This plate carries a simulator's electrics, so that they can be wired on a bench and lowered into a cabinet 1,296 × 696 mm inside. Twelve a year are needed, for dry indoor use. From its centre, eight spacers with M6 threads stand at x = -540, -150, 130, 450 and y = ±290, and leave 10 mm below. Two fans on the cabinet's wall at y = -348 reach 38 mm inward, between x = -630 and -375.

Each unit has two M5 lugs, 3 mm thick, along x. Given as (x, y, half the lug distance), there are six drives (-330, y, 148) and six relays (-548, y, 43) at y = ±50, ±150, ±250; then (-90,-170,33), (-70,-30,58), (50,-250,63), (50,-150,63), (200,-250,50.5), (410,-225,118), (520,245,58), (110,70,70.5), (310,190,98), (310,-50,93), (515,-70,83), (515,110,83), (110,158,73), (110,238,73), (165,-160,32), (105,-10,73), (105,-72,83), (-70,14,58). M3 pillars stand at x = -119, -21 and y = 56, 150, 244. The units weigh 98 kg and need a common earth.

Sixty-six small threads decide the thickness. In 5 mm of S235 an M5 thread has six turns, so the units screw straight into the plate with no nuts. An M5 × 8 screw through a 3 mm lug ends flush below, clear of the cabinet's floor.

The plate is 1,220 × 610 mm, which leaves about 40 mm to the walls for lowering it in, but only 5 mm to the fans. It is laser-cut flat and then tapped; only the eight holes over the spacers are plain, at 6.6 mm.

Plate and units weigh about 127 kg and span 580 mm between the two rows of spacers. As a simple beam that gives 1,246 × 580 / 8 / 5,083 = 18 MPa, and about 1 mm of sag. Zinc plating keeps the surface conductive, which paint would not.

These 127 kg are far too much for hands, and a plain plate would have nothing to lift them by. So four M8 threads take lifting eyes, at x = -490 and 350 and y = ±287, where an eye 36 mm wide turns clear of the units. The plate hangs from upright slings under a frame, whose hook stands over the centre of mass, near x = 40. Should only two diagonal slings pull, the fuller one bears 127 × (40 + 490) / 840 = 80 kg. An M8 eye is rated for 140 kg, and the four turns in the plate are sheared at only about 10 MPa. The eyes' 13 mm shanks end 2 mm above the cabinet's floor, and come out once the plate is down.

The model, in OpenSCAD:

```openscad
// Mounting plate.

$fn = 96;

COLUMNS = [for (i = [0:5]) -250 + 100 * i];  // y of each drive and of its relay
MOUNT_L = 1220;
MOUNT_W = 610;
MOUNT_T = 5;
MOUNT_R = 10;
MOUNT_BOLTS = [for (x = [-540, -150, 130, 450], y = [-290, 290]) [x, y]];
LIFTING_EYES = [for (x = [-490, 350], y = [-287, 287]) [x, y]];  // M8, for upright slings
BOARD_AT = [-70, 150];
BOARD_BOLTS = [for (x = [-49, 49], y = [-94, 0, 94]) [x, y]];
UNITS = [  // length and places on the mounting plate
    [280, [for (y = COLUMNS) [-330, y]]],  // Servo drive
    [50, [[-90, -170]]],                   // Power block
    [100, [[-70, -30]]],                   // Earth bar
    [110, [[50, -250], [50, -150]]],       // Contactor
    [85, [[200, -250]]],                   // Main breaker
    [220, [[410, -225]]],                  // Mains filter
    [100, [[520, 245]]],                   // Safety controller
    [125, [[110, 70]]],                    // Power supply
    [180, [[310, 190]]],                   // Motion computer
    [170, [[310, -50]]],                   // Transformer
    [150, [[515, -70], [515, 110]]],       // Battery
    [130, [[110, 158]]],                   // Return-home unit
    [130, [[110, 238]]],                   // Braking chopper
    [48, [[165, -160]]],                   // Battery contactor
    [130, [[105, -10]]],                   // Fuse block
    [150, [[105, -72]]],                   // Speed monitor
    [100, [[-70, 14]]],                    // Brake relay
    [70, [for (y = COLUMNS) [-548, y]]],   // Lowering relay
];
FOOT_OUT = 8;
CLEAR_M6 = 6.6;

function unit_bolts(unit) =
    [for (p = unit[1], s = [-1, 1]) p + [s * (unit[0] / 2 + FOOT_OUT), 0]];

module rounded(length, width, r) {
    offset(r = r)
        square([length - 2 * r, width - 2 * r], center = true);
}

module holes(spots, d) {
    for (p = spots)
        translate(p)
            circle(d = d);
}

linear_extrude(MOUNT_T)
    difference() {
        rounded(MOUNT_L, MOUNT_W, MOUNT_R);
        holes(MOUNT_BOLTS, CLEAR_M6);
        for (unit = UNITS)
            holes(unit_bolts(unit), 5);
        translate(BOARD_AT)
            holes(BOARD_BOLTS, 3);
        holes(LIFTING_EYES, 8);
    }
```
